The cage spaces the rollers of a two-row, self-aligning bearing and carries no bearing load. All positions are from the bearing's centre.

- Rollers: 19 a row, 10.4 mm diameter, 8.8 long. Centres at 39.3 mm radius, 6.2 mm either side; axes lean 9 degrees, nearer the shaft at the outer ends.
- Inner ring: a 70 mm land, 2.5 mm wide, at the middle is free for guidance. The cage must pass over 70 mm side flanges. These stop the rollers endwise.
- When the set is swung out of the outer ring, the cage must stop rollers moving outward. They are pushed in by hand, tipped, through a shallow notch in a flange.
- The set enters the outer ring crosswise through a 43.4 mm radius.
- The land slides past at 2.1 m/s, in grease. For fitting, the bearing is warmed to 120 °C at most.
- 5,000 a year; no sheet pressing or plastic moulding.

Sliding on steel, and a shop without presses or moulding, point to machined brass. The cage is CC754S, gravity-cast as a ring, turned from both sides, milled and tumbled.

One central ring carries prongs to both sides. Its rib, 2 mm wide and bored to 70.1 mm, runs on the land. The pockets have 0.2 mm play, twice the rib's, so the land guides the cage rather than the rollers.

Pockets of 10.6 mm follow the leaning roller axes and open to the faces, where the cutter enters. The prongs end 8 mm from the middle, 1.8 mm past the roller centres. At the 84 mm outside diameter, level with the roller centres, their walls close to about 9.4 mm, too narrow for a 10.4 mm roller.

The outermost corners reach 42.4 mm from the centre, inside the 43.4 mm entry. The rows are half a step apart. A 0.3 mm radius rounds the prong roots.

The model, in FreeCAD:

```python
"""Cage."""

import math

import FreeCAD as App
import Part
from FreeCAD import Vector

SPHERE_R = 45
CONTACT_ANGLE = 9
CLEARANCE = 0.08  # radial, class C3, set by choosing the rollers' grade
ROLLERS = 19  # in each row
ROLLER_D = 10.4
ROLLER_L = 8.8
CONTACT_R = ROLLER_D / 2 + CLEARANCE / 4  # from a roller's centre to either raceway
PITCH_R = SPHERE_R - CONTACT_R
STEP = 360 / ROLLERS
FLANGE_D = 70  # the land between the raceways has the same diameter
CAGE_OUTSIDE, CAGE_INSIDE, CAGE_WIDTH = 84, 75, 16
BEVEL_L, BEVEL_H, TIP_CHAMFER = 2, 0.5, 0.2
RIB_WIDTH, RIB_BORE = 2, FLANGE_D + 0.1  # the rib runs on the land, with half the pockets' play
POCKET_D = ROLLER_D + 0.2
FLOOR_GAP, ROOT_R = 0.1, 0.3
FLOOR_AT = -ROLLER_L / 2 - FLOOR_GAP

origin = Vector(0, 0, 0)

pocket = Part.makeCylinder(POCKET_D / 2, ROLLER_L, Vector(0, 0, FLOOR_AT))
floor_edge = min(pocket.Edges, key=lambda edge: edge.CenterOfMass.z)
pocket = pocket.makeFillet(ROOT_R, [floor_edge])
pocket = pocket.translated(Vector(PITCH_R, 0, 0))
pocket = pocket.rotated(origin, Vector(0, 1, 0), -CONTACT_ANGLE)

rib, inside, outside, tip = RIB_BORE / 2, CAGE_INSIDE / 2, CAGE_OUTSIDE / 2, CAGE_WIDTH / 2
along_bevel = TIP_CHAMFER / math.hypot(BEVEL_L, BEVEL_H)
half_section = [
    (outside, tip - BEVEL_L),
    (outside - BEVEL_H + BEVEL_H * along_bevel, tip - BEVEL_L * along_bevel),
    (outside - BEVEL_H - TIP_CHAMFER, tip),
    (inside, tip),
    (inside, RIB_WIDTH / 2),
    (rib, RIB_WIDTH / 2),
]
section = half_section + [(x, -z) for x, z in reversed(half_section)]
points = [Vector(x, 0, z) for x, z in section]
profile = Part.Face(Part.makePolygon(points + [points[0]]))
cage = profile.revolve(origin, Vector(0, 0, 1), 360)

for row in (0, 1):
    seat = pocket.rotated(origin, Vector(1, 0, 0), 180 * row)
    pockets = [
        seat.rotated(origin, Vector(0, 0, 1), row * STEP / 2 + i * STEP)
        for i in range(ROLLERS)
    ]
    cage = cage.cut(pockets)

result = cage.removeSplitter()
Part.show(result)
```
